- The load-bearing link of a lift arm that raises a standing user's backrest.
- Datum: the middle of the line between its two pivots, which are 450 mm apart.
- Pivots: 16 mm steel pins in flanged plain bushes, 18 mm outside and 10 mm long.
- Worst load: 7 kN of end-to-end push, when the user leans on one armrest with the frame raised.
- Swings through 68 degrees.
- A second link runs alongside; its edge comes within 21 mm of the pivot line.
- A thin cover sleeve slides over both links. Two M4 screws hold it through its upper edge, 140 mm each side of the middle.
- 600 a year.

Seven kilonewtons of push makes buckling across the flat the deciding case. A 32 x 10 mm bar in 6061-T6, taken as pinned over 450 mm, buckles at π² x 69,000 x 2,667 / 450² = 9.0 kN. At 8 mm thick it would be 4.6 kN and fail.

The 32 mm width leaves about 5 mm to the neighbouring link. The ends taper to 26 mm round eyes, with 4 mm of metal round each 18 mm reamed bore. The 16 mm pin presses on its bush with 7,000 / (16 x 10) = 44 MPa.

The outline is flat, so it is laser-cut from plate; the bores are then reamed for the bushes. Two blind M4 holes, 9.5 mm deep in the upper edge, take the sleeve's screws.

The model, in CadQuery:

```python
"""Main bar."""

import math
import cadquery as cq

PITCH = {4: 0.7}  # ISO 261 coarse
LINK_T = 10
PIVOT_EYE = 18
ARM_L = 450
CAP_L = 44
MAIN_BAR_W, LEVEL_ROD_W, SLEEVE_SCREWS = 32, 26, (-140, 140)


def main_bar_outline():
    end, half, eye = ARM_L / 2, MAIN_BAR_W / 2, LEVEL_ROD_W / 2
    shoulder = end - CAP_L
    lean = math.asin((half - eye) / CAP_L)
    # where the tapered flanks touch the shoulder and eye arcs
    sx, sy = shoulder + half * math.sin(lean), half * math.cos(lean)
    ex, ey = end + eye * math.sin(lean), eye * math.cos(lean)
    # middle of each shoulder arc
    mx, my = shoulder + half * math.sin(lean / 2), half * math.cos(lean / 2)
    return (
        cq.Workplane("XY", origin=(0, 0, -LINK_T / 2))
        .moveTo(-shoulder, -half)
        .lineTo(shoulder, -half)
        .threePointArc((mx, -my), (sx, -sy))
        .lineTo(ex, -ey)
        .threePointArc((end + eye, 0), (ex, ey))
        .lineTo(sx, sy)
        .threePointArc((mx, my), (shoulder, half))
        .lineTo(-shoulder, half)
        .threePointArc((-mx, my), (-sx, sy))
        .lineTo(-ex, ey)
        .threePointArc((-end - eye, 0), (-ex, -ey))
        .lineTo(-sx, -sy)
        .threePointArc((-mx, -my), (-shoulder, -half))
        .close()
    )


def tapped_hole(d, depth):
    """A blind tapped hole, drilled along -Y from the edge of the bar."""
    mouth = MAIN_BAR_W / 2
    r, core = d / 2, (d - PITCH[d]) / 2
    drill_depth = depth + 3 * PITCH[d]
    return (
        cq.Workplane("XY")
        .polyline([
            (0, mouth),
            (r, mouth),
            (r, mouth - depth),
            (core, mouth - depth),
            (core, mouth - drill_depth),
            (0, mouth - drill_depth - 0.6 * core),
        ])
        .close()
        .revolve(360, (0, 0, 0), (0, 1, 0))
    )


bar = main_bar_outline().extrude(LINK_T)

# reamed pivot eyes, with a lead-in on the upper face
bar = (
    bar.copyWorkplane(cq.Workplane("XY", origin=(0, 0, LINK_T / 2)))
    .pushPoints([(-ARM_L / 2, 0), (ARM_L / 2, 0)])
    .cskHole(PIVOT_EYE, PIVOT_EYE + 1, 90)
)

for a in SLEEVE_SCREWS:
    bar = bar.cut(tapped_hole(4, 9.5).translate((a, 0, 0)))

result = bar
```
